- Holds a ladder's top section off a ceiling hatch. Four per ladder, 80,000 a year; two of the four also anchor the balance springs.
- Datum: z = 0 on the hatch's face, x = 0 on the stile's outer face (positive outward), y = 0 at the bracket's middle, along the hatch.
- Stile: its back edge is at z = 30, and an M6 thread waits at (y 0, z 49).
- Hatch: a 3 mm skin over timber 30 mm thick, which extends 40 mm either way in y.
- Spring: a 4.5 mm wire hook, 4.75 mm inside radius, holds on at z = 18 and must be free to swing. Fitters need to shift it about 12 mm either way in y to trim the balance.
- Loads: 395 N from the spring, nearly all along y; 280 N from the climber, pressing toward the hatch.

The job is to join two faces at right angles, so a bent angle does it: 3 mm S355, made in a progressive die and zinc plated. The inside bend radius is 3 mm, one thickness.

The leg stands 68 mm high and 45 mm wide, with a 6.6 mm hole at 49 mm for the stile's bolt. The spring pulls along the leg's width, its stiff direction. Three 7 mm holes at z = 18, spaced 12.5 mm, give the trim steps and leave the 4.5 mm wire room to swing.

The foot reaches 42 mm outward, away from the stile, so a driver gets at its two screws. They sit 29 mm apart, over the timber. The spring tips the bracket with 395 x 18 = 7 N m. If one screw held that alone about the foot's edge, 37 mm away, it would see about 190 N.

CAD program (FreeCAD, mm):

```python
"""Bracket."""

import math

import FreeCAD as App
import Part
from FreeCAD import Vector

STEEL = 3
BEND_R = 3
ROOT = BEND_R + STEEL  # where a square bend ends
BOLT_HOLE = 6.6
SCREW_HOLE = 5.5
STAND_OFF = 30
BRACKET_W = 45
BRACKET_FOOT = 42
BRACKET_BOLT_Z = 19
BRACKET_SCREW_OUT, BRACKET_SCREWS, BRACKET_R, BRACKET_LAP = 18, (-14.5, 14.5), 6, 38
HOOK_HOLE, HOOK_HOLE_XS, HOOK_HOLE_Z = 7, (-12.5, 0, 12.5), 18  # each hole further sets the balance by 4 N m

w, bolt, top = BRACKET_W / 2, STAND_OFF + BRACKET_BOLT_Z, STAND_OFF + BRACKET_LAP

# A foot on z = 0, a leg on x = 0, and the square bend between them
inner_mid = ROOT - BEND_R * math.sqrt(0.5)
outer_mid = ROOT - ROOT * math.sqrt(0.5)
foot = Part.makePolygon([
    Vector(ROOT, -w, 0),
    Vector(BRACKET_FOOT, -w, 0),
    Vector(BRACKET_FOOT, -w, STEEL),
    Vector(ROOT, -w, STEEL),
])
inner = Part.Arc(
    Vector(ROOT, -w, STEEL), Vector(inner_mid, -w, inner_mid), Vector(STEEL, -w, ROOT)
).toShape()
leg = Part.makePolygon([
    Vector(STEEL, -w, ROOT),
    Vector(STEEL, -w, top),
    Vector(0, -w, top),
    Vector(0, -w, ROOT),
])
outer = Part.Arc(
    Vector(0, -w, ROOT), Vector(outer_mid, -w, outer_mid), Vector(ROOT, -w, 0)
).toShape()
profile = Part.Wire(foot.Edges + [inner] + leg.Edges + [outer])
angle = Part.Face(profile).extrude(Vector(0, BRACKET_W, 0))

foot_corners = [
    e for e in angle.Edges
    if e.BoundBox.XMin > BRACKET_FOOT - 0.01 and e.BoundBox.YLength < 0.01
]
angle = angle.makeFillet(BRACKET_R, foot_corners)
leg_corners = [
    e for e in angle.Edges
    if e.BoundBox.ZMin > top - 0.01 and e.BoundBox.YLength < 0.01
]
angle = angle.makeFillet(w - 1, leg_corners)

# Screw holes in the foot
holes = [
    Part.makeCylinder(SCREW_HOLE / 2, STEEL, Vector(BRACKET_SCREW_OUT, y, 0))
    for y in BRACKET_SCREWS
]

# Bolt hole and hook holes in the leg
holes.append(Part.makeCylinder(BOLT_HOLE / 2, STEEL, Vector(0, 0, bolt), Vector(1, 0, 0)))
holes += [
    Part.makeCylinder(HOOK_HOLE / 2, STEEL, Vector(0, y, HOOK_HOLE_Z), Vector(1, 0, 0))
    for y in HOOK_HOLE_XS
]

result = angle.cut(holes)
Part.show(result)
```
